The motor that swings a welding robot about its base drives a large gear through this pinion. We need 3,000 a year.

Heights count from the motor's flange along its shaft.
- Shaft: 24 mm diameter, shoulder at 6, end at 58, with a key 8 mm wide. An M8 screw and a 32 mm washer in the shaft's end hold whatever sits on it.
- Mating gear: 85 teeth, module 2, 20° pressure angle, hardened, each tooth thinned by 0.12 mm. Its teeth lie from 42 to 60, and the centre distance is 110 mm.
- Play between the teeth: 0.2 to 0.3 mm.
- Motor and pinion go in together through a 62 mm hole.
- Torque: 10 N m at the peak, reversing, at up to 3,900 rpm, in grease.

Centre distance and mate fix the tooth count: 2 x 110 / 2 - 85 = 25. The tips are then 54 mm across and pass the 62 hole.

The load is light, 10 N m / 0.025 m = 400 N at the teeth. Speed matters more: the pitch line runs at about 10 m/s and reverses all day. So the steel is 16MnCr5, turned from bar, hobbed and case-hardened against wear. Each tooth is thinned by 0.12, which with the mate gives 0.24 mm of play.

The teeth are 20 wide, from 40 to 60, and cover the mate's 18. A hub 34 long carries them out from the shaft's shoulder. At 40 mm it is thinner than the 45 root circle, so the hob runs out over it freely, and 4.7 mm of steel remains above the keyway.

The total length of 54 ends 2 mm beyond the shaft, so the end washer clamps the pinion and not the shaft.

The part in build123d (millimetres):

```python
"""J1 pinion. z = 0 is its end on the shaft's shoulder, 6 from the motor's flange; z runs toward the shaft's end."""

import math
from functools import cache
from typing import NamedTuple
from build123d import *

KEY = {8: (2, 1), 10: (3, 1.4), 11: (4, 1.8), 19: (6, 2.8), 24: (8, 3.3)}  # DIN 6885, by shaft: width, depth in the hub
LEAD_IN = 0.5


class Spur(NamedTuple):
    """A 20 degree spur gear; its hub starts at z = 0 and the teeth follow. thin: its share of the backlash, in modules."""
    module: float
    teeth: int
    width: float
    hub: float
    hub_l: float
    bore: float
    thin: float = 0.06

    @property
    def radius(self):
        return self.module * self.teeth / 2

    @property
    def length(self):
        return self.hub_l + self.width


J1_PINION = Spur(2, 25, 20, 40, 34, 24)


def polar(radius, angle):
    return radius * math.cos(math.radians(angle)), radius * math.sin(math.radians(angle))


@cache
def turned(profile):
    """A solid of revolution about Z from (radius, z) corners."""
    with BuildPart() as solid:
        with BuildSketch(Plane.XZ):
            with BuildLine():
                Polyline(*profile, close=True)
            make_face()
        revolve(axis=Axis.Z)
    return solid.part


def stepped(outside, inside=None, edge=LEAD_IN):
    """The half section of a turned piece from its (diameter, from, to) steps, with every outside corner chamfered."""
    inside = inside or [(0, outside[0][1], outside[-1][2])]
    corners = [(d / 2, z) for d, *ends in outside for z in ends] + [(d / 2, z) for d, *ends in inside for z in ends][::-1]
    profile = []
    for before, here, after in zip(corners[-1:] + corners, corners, corners[1:] + corners[:1]):
        back, on = Vector(before) - Vector(here), Vector(after) - Vector(here)
        size = round(min(edge, 0.45 * back.length, 0.45 * on.length), 1)
        if here[0] and size and on.cross(back).Z > 0 and abs(on.dot(back)) < 1e-6:
            profile += [tuple(Vector(here) + way.normalized() * size)[:2] for way in (back, on)]
        else:
            profile.append(here)
    return tuple(profile)


@cache
def teeth_of(gear):
    """The outline of an involute gear, one tooth on +x."""
    base, root, tip = gear.radius * math.cos(math.radians(20)), gear.radius - 1.25 * gear.module, gear.radius + gear.module
    involute = lambda r: math.sqrt(max(r / base, 1) ** 2 - 1) - math.acos(min(base / r, 1))
    half = lambda r: math.degrees((math.pi * gear.module / 2 - gear.thin * gear.module) / (2 * gear.radius) + involute(gear.radius) - involute(r))
    foot, step = root + 0.3 * gear.module, 360 / gear.teeth
    spread = half(foot) + math.degrees(0.25 * gear.module / root)
    radii = [foot + (tip - foot) * k / 4 for k in range(5)]
    edges = []
    for k in range(gear.teeth):
        at = lambda r, angle: polar(r, k * step + angle)
        edges += [Edge.make_line(at(root, -spread), at(foot, -half(foot))), Edge.make_spline([Vector(at(r, -half(r))) for r in radii]),
                  Edge.make_three_point_arc(at(tip, -half(tip)), at(tip, 0), at(tip, half(tip))),
                  Edge.make_spline([Vector(at(r, half(r))) for r in radii[::-1]]), Edge.make_line(at(foot, half(foot)), at(root, spread)),
                  Edge.make_three_point_arc(at(root, spread), at(root, step / 2), at(root, step - spread))]
    return Face(Wire(edges))


def gear_blank(gear, stock=0):
    """The turned blank of a spur gear; stock stays in the bore for grinding."""
    steps = [(gear.hub, 0, gear.hub_l), (2 * (gear.radius + gear.module), gear.hub_l, gear.length)]
    return stepped(steps[not gear.hub_l:], [(gear.bore - 2 * stock, 0, gear.length)], 0.3)


def hob(gear, start):
    """Cuts the teeth of the piece being built."""
    with BuildSketch(Plane.XY.offset(start), mode=Mode.PRIVATE) as gaps:
        Circle(gear.radius + 2 * gear.module)
        add(teeth_of(gear), mode=Mode.SUBTRACT)
    extrude(gaps.sketch, gear.width, mode=Mode.SUBTRACT)


def key_on(shaft, start, length, mode=Mode.ADD):
    """A DIN 6885 key on +x of a shaft, or its keyway in a hub."""
    (width, depth), play = KEY[shaft], 0.1 * (mode == Mode.ADD)
    with Locations((0, 0, start)):
        Box(shaft / 2 + depth - play, width - play / 5, length, align=(Align.MIN, Align.CENTER, Align.MIN), mode=mode)


gear = J1_PINION
keyed = True

with BuildPart() as wheel:
    add(turned(gear_blank(gear)))
    hob(gear, gear.hub_l)
    if keyed:
        key_on(gear.bore, 0, gear.length, Mode.SUBTRACT)

result = wheel.part
```
